The bent neck of a robot's torch has to return to the same angle each time it is changed, and this part, fixed to the neck's 16 mm stainless outer tube, pulls it home and sets that angle. From the end face of the torch barrel, whose bore is 19.04 mm and free for 12.5 mm, a slot 3.01 mm wide runs 5 mm inward; the tube ends 8 mm inside and has a 3.2 mm hole for the dowel's inner end, while its 14 mm insulating sleeve carries on deeper. A union nut with a 22.5 mm bore clamps through a step 6 mm outside the face, a 3 × 4 mm dowel is to fit the slot, and a knock of 40 N at the nozzle, 94 mm off the barrel's axis, tries to twist the neck; 1,000 a year.

Stainless 304 matches the tube, so the two can be brazed, and the joint then takes both the nut's pull and the twist. The part is turned from bar.

Its 19 mm nose goes 12 mm into the barrel and lines the neck up. A flange of 22.2 × 6 mm is clamped between barrel and nut. The bore is 16.05 mm for the tube and steps down to 14.1 mm at 8 mm inside, so the tube has a stop for brazing and the insulating sleeve still passes.

The twist is 40 × 0.094 = 3.8 N m. At a radius near 10 mm that puts about 380 N on the dowel, or 54 MPa in shear. Its hole is reamed at 3 mm, 2.5 mm inside the end face, where the slot is open and the dowel slides in as the neck is pushed home.

The part in FreeCAD (millimetres):

```python
"""Neck collar. The barrel's end face lies at z = 16, and the nose points into the barrel, toward smaller z."""

import FreeCAD as App
import Part
from FreeCAD import Vector

SLIP = 0.04
EDGE = 0.3  # the chamfer of the edges

BARREL_BORE = 19 + SLIP
KEY_D, KEY_Z = 3, 13.5  # a pin through the collar and the neck's outer tube enters a slot of the barrel

nose_r = (BARREL_BORE - SLIP) / 2
rim_r = 22.2 / 2
nose_bore_r = 14.1 / 2
tube_bore_r = 16.05 / 2

# The closed half section as (radius, z), with its square outside edges broken
half_section = [
    (nose_r - EDGE, 4), (nose_r, 4 + EDGE),
    (nose_r, 16),
    (rim_r - EDGE, 16), (rim_r, 16 + EDGE),
    (rim_r, 22 - EDGE), (rim_r - EDGE, 22),
    (tube_bore_r + EDGE, 22), (tube_bore_r, 22 - EDGE),
    (tube_bore_r, 8),
    (nose_bore_r + EDGE, 8), (nose_bore_r, 8 - EDGE),
    (nose_bore_r, 4 + EDGE), (nose_bore_r + EDGE, 4),
]
points = [Vector(r, 0, z) for r, z in half_section]
profile = Part.Face(Part.makePolygon(points + points[:1]))
collar = profile.revolve(Vector(0, 0, 0), Vector(0, 0, 1), 360)

# The key hole goes through the +Y wall only, from outside the nose into the bore
key_hole = Part.makeCylinder(KEY_D / 2, 5, Vector(0, nose_r + 1, KEY_Z), Vector(0, -1, 0))

result = collar.cut(key_hole)
Part.show(result)
```
